- Job: a strut in a toy robot from a building set. It ties the rear of the chest frame to the column, so that the chest stays level.
- It joins two parallel 4.8 mm pins. With the first as datum, the second is 24 mm away.
- Each pin has a 6 mm collar that stands 0.65 mm into one face of the strut. At the other face the first pin runs on, and the second pin's sprung lips need 0.8 mm of depth to open to 5.7 mm.
- It lies between two flat neighbours, 8.2 mm apart.
- The child will use it again in other models, with pins at any 8 mm step along it and other pieces lying parallel at 8 mm pitch.
- Load: 15 N along the strut, when the robot is lifted by its front rail.
- Indoor use, pushed on and pulled off by hand many times.
- 50,000 a year.

A straight bar with a hole at every 8 mm step does both jobs: the end holes are 24 mm apart for the strut, and the two between them serve other models. I mould it in ABS, which is tough enough for pins that go in and out.

It is 7.4 mm wide, so a parallel neighbour at 8 mm has 0.6 mm of room. At 7.8 mm thick it has 0.2 mm on each side of its slot. Round ends make it 31.4 mm long.

The holes are 4.9 mm, with a recess of 6.2 x 0.8 mm at both faces. Either face can take the collar or the lips, so the child can't fit it the wrong way round.

The weakest section, across a hole, is about 17 mm². The 15 N load gives less than 1 MPa there.

The mould parts at half thickness, with 0.7 degrees of draft each way, and the core pins of each hole meet in the middle.

The part in OpenSCAD (millimetres):

```openscad
// Beam 4.

$fn = 96;

U = 8;
WIDE = 7.4;
THICK = 7.8;
HOLE = 4.9;
BORE = 6.2;
BORE_DEEP = 0.8;
DRAFT = 0.7;
EYE = WIDE / 2;

holes = 4;
eps = 0.01;

// The system's pin hole, counterbored at both ends, centred on z = 0.
module pin_hole(thick = THICK) {
    top = [
        [HOLE / 2, thick / 2 - BORE_DEEP],
        [BORE / 2 - 0.02, thick / 2 - BORE_DEEP],
        [BORE / 2, thick / 2],
        [BORE / 2, thick / 2 + eps],
        [0, thick / 2 + eps]
    ];
    rotate_extrude()
        polygon(concat(
            [for (i = [len(top) - 1 : -1 : 0]) [top[i][0], -top[i][1]]],
            top
        ));
}

// One rounded end, drafted both ways from z = 0.
module eye() {
    for (side = [0, 1])
        mirror([0, 0, side])
            cylinder(h = THICK / 2, r1 = EYE, r2 = EYE - THICK / 2 * tan(DRAFT));
}

difference() {
    hull()
        for (x = [0, (holes - 1) * U])
            translate([x, 0, 0])
                eye();

    for (k = [0 : holes - 1])
        translate([k * U, 0, 0])
            pin_hole();
}
```
